A robot's white ABS bumper has a lamp at each front corner. Behind the lamp we want a dark band that frames it and continues the straight-ahead band round the corner.

- Bumper skin: upright there, a cylinder of 345 outside radius. Angles are measured round its axis from straight ahead.
- The middle band ends half a millimetre short of 18 degrees; the gap should look like a fine joint.
- Lamp: 19 high, with round ends centred at 33.6 and 66.9 degrees, bonded on the band's face.
- The lamp's lead passes through band and skin at 64.5 degrees, at half height, in a 6 hole.
- Sun, rain and washing, 0 to 40 °C.
- One for each corner, left and right: 400 a year.

Since the band is bonded to ABS all along, I make it of ABS too: both grow alike with heat and the joint is hardly sheared. It is a strip of 2 mm sheet, cut oversize, warmed to about 130 °C and cooled on a former to 345.1 inside, the 0.1 being for adhesive. Its ends, edges and hole are cut only then, on the former: extruded sheet shrinks by a percent or more when first warmed so far, and on a length of 307 that is 3 mm, more than the whole joint to the middle band. Bending strains the surface by only 1 / 346, or 0.3 %. ABS yields at about 2 %, so a strip rolled cold would spring back flat and pull at its bond; formed warm, it keeps the curve.

A height of 25 shows 3 above and below the lamp. The outer end is a half round about the same centre as the lamp's, at 66.9 degrees, so the 3 mm border runs evenly round it. The other end is cut square at 18.08 degrees, half a millimetre past 18, for a joint of about 1 mm.

The lead's hole lies at half height. That makes the band symmetrical, and the same piece turned upside down fits the other corner. It is painted black.

The model, in build123d:

```python
"""Corner band."""

import math
from build123d import *

PLAN = [(700, 18), (345, 80), (760, 88)]
BAND_H = 25
BAND_T = 2
WIRE_HOLE = 6
LAMP_ARC = (32, 68.5)
BOND = 0.1
LOW = (Align.CENTER, Align.CENTER, Align.MIN)
HIGH = (Align.CENTER, Align.CENTER, Align.MAX)
UP = Vector(0, 0, 1)


def sin(a):
    return math.sin(math.radians(a))


def cos(a):
    return math.cos(math.radians(a))


def polar(r, a):
    return r * cos(a), r * sin(a)


def facing(point, way, x_dir=None):
    return Plane(point, x_dir=x_dir, z_dir=way).location


def rod(d, length, places, mode=Mode.ADD):
    """Cylinders that stand on these places."""
    with Locations(*places):
        Cylinder(d / 2, length, align=LOW, mode=mode)


def bores(d, depth, places):
    """Holes that go down from these places."""
    with Locations(*places):
        Cylinder(d / 2, depth, align=HIGH, mode=Mode.SUBTRACT)


CORNER_R = PLAN[1][0]


def curved_strip(r, t, height, start, end, round_ends=()):
    """A strip on a cylinder about z, between two angles from +x; the ends named are rounded beyond their angle."""
    with BuildPart() as part:
        with BuildSketch(Plane.XZ.rotated((0, 0, start))):
            with Locations((r + t / 2, 0)):
                Rectangle(t + 4, height)
        revolve(axis=Axis.Z, revolution_arc=end - start)
        if round_ends:
            rod(height, t + 4, [facing((*polar(r - 2, a), 0), (*polar(1, a), 0), UP) for a in round_ends])
        with BuildSketch():
            Circle(r + t)
            Circle(r, mode=Mode.SUBTRACT)
        extrude(amount=height, both=True, mode=Mode.INTERSECT)
    return part.part


LAMP_ENDS = (LAMP_ARC[0] + 1.6, LAMP_ARC[1] - 1.6)

with BuildPart() as part:
    add(curved_strip(CORNER_R + BOND, BAND_T, BAND_H, PLAN[0][1] + 0.08, LAMP_ENDS[1], LAMP_ENDS[1:]))
    bores(WIRE_HOLE, 10, [facing((*polar(CORNER_R + 6, LAMP_ARC[1] - 4), 0), (*polar(1, LAMP_ARC[1] - 4), 0))])

result = part.part
```
